Thermometers, dropping funnels and gas inlets enter a 500 mL reaction flask through two leaning necks on its shoulders. Design that neck, from its mouth to the bulb. The datum is the centre of the mouth, with depths along the neck's axis.

Requirements:
- NS 14/23 bore to ISO 383: 14.5 mm at the mouth, narrowing 1 mm in 10 over 23 mm. An 8 mm probe passes right through.
- A ledge for a joint clip, 5 mm down and about 2 mm proud. The clip is pushed on sideways with 20 N.
- The bulb, of borosilicate glass 3.3, offers a collar with a 2 mm wall. Its rim lies in a plane that crosses the axis at 48 mm, 35° from square. The rim's outside is 9.2 mm from the axis at its shallowest point, 41.5 mm deep, and 12 mm at its deepest, 56.4 mm.
- Permanent, gas-tight joint without glue; full vacuum, which draws the stopper in with 17 N; −80 to 250 °C.
- 10,000 a year.

Making the neck and the socket one piece leaves a single seal to the bulb. It is borosilicate glass 3.3 like the collar, so the two fuse without a mismatch in expansion.

The piece is tooled on a glass lathe from 18 × 2 mm tube. The shank runs straight to 36 mm, then flares at a 70 mm radius to meet the collar's wider outline. Its foot is wet-ground to the 35° slant, so that rim meets rim all round. The seal then lies 18 to 33 mm below the taper, which keeps the flame off the seat.

Above the seal, the clip's 20 N stresses the neck most about 42 mm down: 20 × 42 / 390 mm³ = 2.2 MPa, modest for glass.

A 23.5 mm bead, 5 mm high, stands 2.25 mm proud for the clip. At the waist, 16 mm across, 1.9 mm of wall remains round the 12.2 mm end of the taper. The bore is ground after the last anneal, so heat can't spoil it.

CAD program (FreeCAD, mm):

```python
"""Side socket."""

import math
import FreeCAD as App
import Part
from FreeCAD import Vector

WALL = 2  # of the shank, and of the bulb's collar that it meets
TUBE_D = 18
FLARE_DEPTH = 36  # from the mouth to where the shank begins to flare
FLARE_R, FLARE_ANGLE = 70, 30
FOOT_DEPTH, FOOT_MITRE = 48, 35  # the shank ends on a slant that follows the bulb, 18 to 33 below the taper
BORE, LENGTH, BEAD_D, TOP_D, WAIST_D, SLOPE = 14.5, 23, 23.5, 19, 16, 25  # NS 14/23
TAPER = 1 / 10  # on the diameter; the ground bore is the seal
BEAD_H = 5  # a joint clip hooks under the bead
BEAD_R = 1.2
BEAD_BLEND = 1  # radius under the bead
WAIST_BLEND = 2
SHOULDER_R = 5
LEAD_IN = 1.2  # fire-polished edge of the mouth
FOOT = App.Placement(Vector(0, 0, -FOOT_DEPTH), App.Rotation(Vector(0, 1, 0), FOOT_MITRE))  # the seam, from a side mouth
SMALL_D = BORE - TAPER * LENGTH  # diameter of the bore where the ground length ends


def flare_points(inset):
    """Start, middle and end of a side neck's flare, measured from the socket's mouth; inset by the wall, of its bore."""
    center = Vector(TUBE_D / 2 + FLARE_R, 0, -FLARE_DEPTH)
    radius = FLARE_R + inset
    angles = [math.radians(a) for a in (0, FLARE_ANGLE / 2, FLARE_ANGLE)]
    return [center - Vector(radius * math.cos(a), 0, radius * math.sin(a)) for a in angles]


def shoulder(from_r, to_r):
    return Vector(to_r, 0, -LENGTH - (to_r - from_r) / math.tan(math.radians(SLOPE)))


def rounded_line(start, corners, end):
    """Edges from start to end by way of the corners, each a point and its radius."""
    points = [start] + [point for point, radius in corners] + [end]
    edges = []
    last = start
    for i, (point, radius) in enumerate(corners):
        if radius == 0:
            edges.append(Part.LineSegment(last, point).toShape())
            last = point
            continue
        back = (points[i] - point).normalize()
        ahead = (points[i + 2] - point).normalize()
        middle = (back + ahead).normalize()
        half = back.getAngle(ahead) / 2
        reach = radius / math.tan(half)
        arc_start, arc_end = point + back * reach, point + ahead * reach
        arc_middle = point + middle * (radius / math.sin(half) - radius)
        edges.append(Part.LineSegment(last, arc_start).toShape())
        edges.append(Part.Arc(arc_start, arc_middle, arc_end).toShape())
        last = arc_end
    edges.append(Part.LineSegment(last, end).toShape())
    return edges


def side_section():
    """Half section of a side socket's wall with its flared shank."""
    small_r, waist_r, shank_r = SMALL_D / 2, WAIST_D / 2, TUBE_D / 2
    inner, outer = flare_points(WALL), flare_points(0)
    corners = [
        (shoulder(small_r, shank_r - WALL), SHOULDER_R - WALL),
        (Vector(small_r, 0, -LENGTH), 0),
        (Vector(BORE / 2, 0, 0), LEAD_IN),
        (Vector(BEAD_D / 2, 0, 0), BEAD_R),
        (Vector(BEAD_D / 2, 0, -BEAD_H), BEAD_R),
        (Vector(TOP_D / 2, 0, -BEAD_H), BEAD_BLEND),
        (Vector(waist_r, 0, -LENGTH), WAIST_BLEND),
        (shoulder(waist_r, shank_r), SHOULDER_R),
    ]
    edges = rounded_line(inner[0], corners, outer[0])
    edges.append(Part.Arc(*outer).toShape())
    edges.append(Part.LineSegment(outer[2], inner[2]).toShape())
    edges.append(Part.Arc(*inner).toShape())
    return Part.Face(Part.Wire(edges))


socket = side_section().revolve(Vector(0, 0, 0), Vector(0, 0, 1), 360)
below_foot = Part.makeBox(100, 100, 100, Vector(-50, -50, -100)).transformed(FOOT.toMatrix())

result = socket.cut(below_foot)
Part.show(result)
```
